- Turns a small drone's rotor shaft from a motor lying at 90° to it, and passes the rotor's lift into a bearing.
- Datum: the point where the motor's and the rotor's axes cross, z up.
- Nylon pinion: 9 teeth, module 0.3, 20°, profile shift 0.15, 3.44 mm across the tips. It lies 2.8 to 5.8 mm from the rotor axis and turns three times as fast as the rotor.
- Shaft: steel, 2.0 mm, driven by this gear.
- Bushes 3.5 mm across: the upper one's lower face is at z 1.7, the lower one's upper face at z −2.8. The gear must float a little between them.
- Housing: 9.9 mm bore, floor at z −2.98.
- Up to 16,000 rpm, 1.15 mN m and 0.19 N of lift, greased.
- 400,000 needed a year.

Acetal slides well on both the nylon pinion and the bronze bush, and moulding gives all 3 × 9 = 27 teeth in one shot.

The teeth point up and mesh with the pinion from below, in a band from 4.1 to 4.6 mm radius. Much further in they stop working: the pinion's base circle of 1.27 mm corresponds to 3.8 mm on this wheel. Each tooth changes shape along its width to suit the pinion's rolling circle at that radius. The load is only 1.15 / 4.35 = 0.26 N.

The hub rises past the pinion's end to the upper bush and carries the lift there. From back to hub end the gear is 4.35 mm tall in a 4.5 mm gap, so it floats 0.15 mm. The bore is 1.95 mm for the press on the shaft.

Three dimples, 0.35 mm deep, are sunk in the back. The gate sits in one, so its mark can't rub on the housing, and three keep the wheel balanced.

The model, in CadQuery:

```python
"""Crown gear. The brief's datum lies at z = AXIS_Z here, 11.4 mm above the program's origin."""

import math
import cadquery as cq

AXIS_Z = 11.4
MODULE, PINION_TEETH, CROWN_TEETH, SHIFT, BACKLASH, PRESSURE = 0.3, 9, 27, 0.15, 0.09, 20
RATIO = CROWN_TEETH // PINION_TEETH
CROWN_R0, CROWN_R1, CROWN_Z, CROWN_ROOT, CROWN_TIP, CROWN_HUB_Z = 4.1, 4.6, 8.75, 1.82, 1.14, 13.1  # root and tip lie so far under the motor's axis
GATE_R, GATE_SINK = 2.7, 0.35  # three dimples under the crown gear; one keeps its gate mark off the housing
SHAFT_R = 1
BUSH_R = 1.75


def turned(*profile):
    """A solid about z, from (radius, height) corners."""
    return cq.Workplane("XZ").polyline(profile).close().revolve(360, (0, 0, 0), (0, 1, 0))


def involute(angle):
    return math.tan(angle) - angle


PITCH_R = MODULE * PINION_TEETH / 2
BASE_R = PITCH_R * math.cos(math.radians(PRESSURE))


def pinion_half_angle(radius):
    """Half the angle that a pinion tooth takes up at that radius."""
    pressure = math.radians(PRESSURE)
    return (math.pi / 2 + 2 * SHIFT * math.tan(pressure)) / PINION_TEETH + involute(pressure) - involute(math.acos(min(BASE_R / radius, 1)))


def crown_tooth_section(radius):
    """At each radius a crown tooth is the rack tooth that rolls on the pinion's circle of that speed."""
    rolling = radius / RATIO
    slope = math.tan(math.acos(min(BASE_R / rolling, 0.985)))
    pitch = 2 * math.pi * radius / CROWN_TEETH
    half = lambda depth: min((pitch - 2 * rolling * pinion_half_angle(rolling) - BACKLASH) / 2 + slope * (depth - rolling), pitch / 2 - 0.06)
    corners = ((-1, CROWN_ROOT + 0.02), (1, CROWN_ROOT + 0.02), (1, CROWN_TIP), (-1, CROWN_TIP))
    return cq.Wire.makePolygon([cq.Vector(radius, side * half(depth), AXIS_Z - depth) for side, depth in corners], close=True)


web, bore = AXIS_Z - CROWN_ROOT, SHAFT_R - 0.025
gear = turned((bore + 0.25, CROWN_Z), (CROWN_R1 - 0.15, CROWN_Z), (CROWN_R1 + 0.06, CROWN_Z + 0.25), (CROWN_R1 + 0.06, web), (BUSH_R + 0.1, web), (BUSH_R + 0.05, CROWN_HUB_Z - 1),
              (BUSH_R - 0.15, CROWN_HUB_Z), (bore, CROWN_HUB_Z), (bore, CROWN_Z + 0.3))

dimple = turned((0, CROWN_Z), (0.9, CROWN_Z), (0.65, CROWN_Z + GATE_SINK), (0, CROWN_Z + GATE_SINK)).translate((GATE_R, 0, 0))
for i in range(3):
    gear = gear.cut(dimple.rotate((0, 0, 0), (0, 0, 1), i * 120))

tooth = cq.Solid.makeLoft([crown_tooth_section(r) for r in (CROWN_R0, (CROWN_R0 + CROWN_R1) / 2, CROWN_R1)])
teeth = cq.Workplane().newObject(
    [tooth.moved(cq.Location(cq.Vector(0, 0, 0), cq.Vector(0, 0, 1), i * 360 / CROWN_TEETH)) for i in range(CROWN_TEETH)]
)

result = gear.union(teeth)
```
